- Holds the azimuth bearing and motor stator of a telescope mount on one centre line. Datum: underside, z up.
- Bearing: outer ring Ø349.75/294 x 38 mm, lower face at z 18, twelve M8 threads on Ø324 from 0°. Its inner ring, up to Ø284, turns.
- Stator below: Ø302.85, top face at z 3, eight M5 threads on Ø290 from 22.5°. The air gap is 0.8 mm; other parts use 0.12 mm of it.
- A Ø227.4 rotor passes through from above.
- Carrier ring above: Ø420 socket, seat at z 61; three M12 screws on Ø376 from 60°, Ø6 pin at 120°.
- Eight rods hang below on Ø394, with Ø13.92 x 3 spigots and M8 threads: 5, 20, 88, 110, 185, 200, 275, 290°. Those at 5, 88, 185 and 275° are Ø25 with 0.5 mm edges, and each takes 1.2 kN sideways and 117 N m.
- Hanging load 2.5 kN, tilt 450 N m. Four a year.

Both seats must share a centre, so they are milled in one block of 6061. The bearing seat is Ø350 and the stator seat Ø303. Their play can shift the parts by 0.125 and 0.075 mm; with the other 0.12 mm that makes 0.32 of the 0.8 mm gap.

A 15 mm floor separates them. Bearing screws come up through it. Stator screws go down from the bearing side, and their heads sink 7 mm, which leaves them 2 mm under the bearing. A 2 mm relief to Ø294 keeps the floor off the turning inner ring. The Ø238 bore passes the rotor with 5 mm all round.

The wall outside the bearing is 35 mm thick. It takes the M12 threads, 31 mm deep, and the rod screws in 25 mm counterbores. Shallow Ø14 sockets take the rod spigots, so side load does not rest on the screws alone. The four Ø25 rods have Ø11 holes with Ø19 counterbores, for M10 screws of class 10.9 on Ø18 washers. Their faces touch from Ø14 to Ø24, so they stay shut up to the screw's pull times 4.0 mm. 6061 bears about 19 kN under an M8 head, which makes 76 N m of the 117, and the joints would gape. Under the washers it bears 44 kN. The M10 screws are tightened to 35 kN, which holds 140 N m; the 117 need 29 kN. These counterbores leave 3.4 mm of wall on the outside, and 3.5 mm beside the M12 thread at 180°. The designer of these four rods is asked for M10 threads, 20 mm deep, in their upper ends in place of M8.

The model, in CadQuery:

```python
"""Bearing housing."""

import math
import cadquery as cq

PITCH = {3: 0.5, 4: 0.7, 5: 0.8, 6: 1, 8: 1.25, 10: 1.5, 12: 1.75, 20: 2.5}
CORE = {3: 2.5, 4: 3.3, 5: 4.2, 6: 5, 8: 6.8, 10: 8.5, 12: 10.2}
CLEAR = {3: 3.4, 4: 4.5, 5: 5.5, 6: 6.6, 8: 9, 10: 11, 12: 13.5}
SINK = {3: 6.5, 4: 8, 5: 9.5, 6: 11, 8: 14, 10: 19, 12: 20}  # M10: room for an 18 mm washer
RUN_OUT = 3  # pitches of drilled hole under a blind thread
WIDE_FIT = 0.25
LEAD_IN, EDGE = 1, 0.5
PIN_D, PIN_L = 6, 16  # clocking pins, with which each flange fits one way only
PIN_PRESS = PIN_D - 0.03
PIN_DEPTH = PIN_L / 2 + 2
STATOR_D = 303
STATOR_PCD = 290
HANGER_PCD = 376
HANGER_FIRST = 60
HOUSING_D = 420
HOUSING_H = 61
HOUSING_FLOOR = 18
HOUSING_BORE = 238
STATOR_SEAT, STATOR_SINK, RELIEF_D, RELIEF = 3, 7, 294, 2
SLEW_D = 350
SLEW_OUT_PCD = 324
ROD_PCD = 394
ROD_SINK = 25
UPPER_ROD_FIRST = 20
LOWER_ROD_ANGLES = (5, 88, 185, 275)
ROD_SOCKET = 14
ROD_SOCKET_DEPTH = 3.5
HANGER_THREAD = 31


def polar(r, angle):
    return r * math.cos(math.radians(angle)), r * math.sin(math.radians(angle))


def on_circle(d, count, first=0):
    return [polar(d / 2, first + k * 360 / count) for k in range(count)]


HANGER_SCREWS = on_circle(HANGER_PCD, 3, HANGER_FIRST)
SLEW_OUT_SCREWS = on_circle(SLEW_OUT_PCD, 12)
STATOR_SCREWS = on_circle(STATOR_PCD, 8, 22.5)
UPPER_RODS, LOWER_RODS = on_circle(ROD_PCD, 4, UPPER_ROD_FIRST), [polar(ROD_PCD / 2, a) for a in LOWER_ROD_ANGLES]
HANGER_PIN = [polar(HANGER_PCD / 2, 120)]

outer_r = (HOUSING_D - WIDE_FIT) / 2

housing = (
    cq.Workplane("XZ")
    .polyline([
        (HOUSING_BORE / 2, STATOR_SEAT),
        (STATOR_D / 2, STATOR_SEAT),
        (STATOR_D / 2, EDGE),
        (STATOR_D / 2 + EDGE, 0),
        (outer_r, 0),
        (outer_r, HOUSING_H - LEAD_IN),
        (outer_r - LEAD_IN, HOUSING_H),
        (SLEW_D / 2 + LEAD_IN, HOUSING_H),
        (SLEW_D / 2, HOUSING_H - LEAD_IN),
        (SLEW_D / 2, HOUSING_FLOOR),
        (RELIEF_D / 2, HOUSING_FLOOR),
        (RELIEF_D / 2, HOUSING_FLOOR - RELIEF),
        (HOUSING_BORE / 2, HOUSING_FLOOR - RELIEF),
    ])
    .close()
    .revolve(360, (0, 0), (0, 1))
)

# Screws in the floor
housing = (
    housing.copyWorkplane(cq.Workplane("XY", origin=(0, 0, HOUSING_FLOOR)))
    .pushPoints(SLEW_OUT_SCREWS)
    .hole(CLEAR[8], HOUSING_FLOOR)
    .pushPoints(STATOR_SCREWS)
    .cboreHole(CLEAR[5], SINK[5], STATOR_SINK, HOUSING_FLOOR)
)

# Rods, with their sockets in the underside
housing = (
    housing.copyWorkplane(cq.Workplane("XY", origin=(0, 0, HOUSING_H)))
    .pushPoints(UPPER_RODS)
    .cboreHole(CLEAR[8], SINK[8], ROD_SINK, HOUSING_H)
    .pushPoints(LOWER_RODS)
    .cboreHole(CLEAR[10], SINK[10], ROD_SINK, HOUSING_H)  # M10 screws keep these joints shut under the bending
)
housing = housing.cut(
    cq.Workplane("XY")
    .pushPoints(UPPER_RODS + LOWER_RODS)
    .circle(ROD_SOCKET / 2)
    .extrude(ROD_SOCKET_DEPTH)
)

# Hanger threads and clocking pin
housing = (
    housing.copyWorkplane(cq.Workplane("XY", origin=(0, 0, HOUSING_H)))
    .pushPoints(HANGER_SCREWS)
    .hole(12, HANGER_THREAD)
    .pushPoints(HANGER_SCREWS)
    .hole(CORE[12], HANGER_THREAD + RUN_OUT * PITCH[12])
    .pushPoints(HANGER_PIN)
    .hole(PIN_PRESS, PIN_DEPTH)
)

result = housing
```
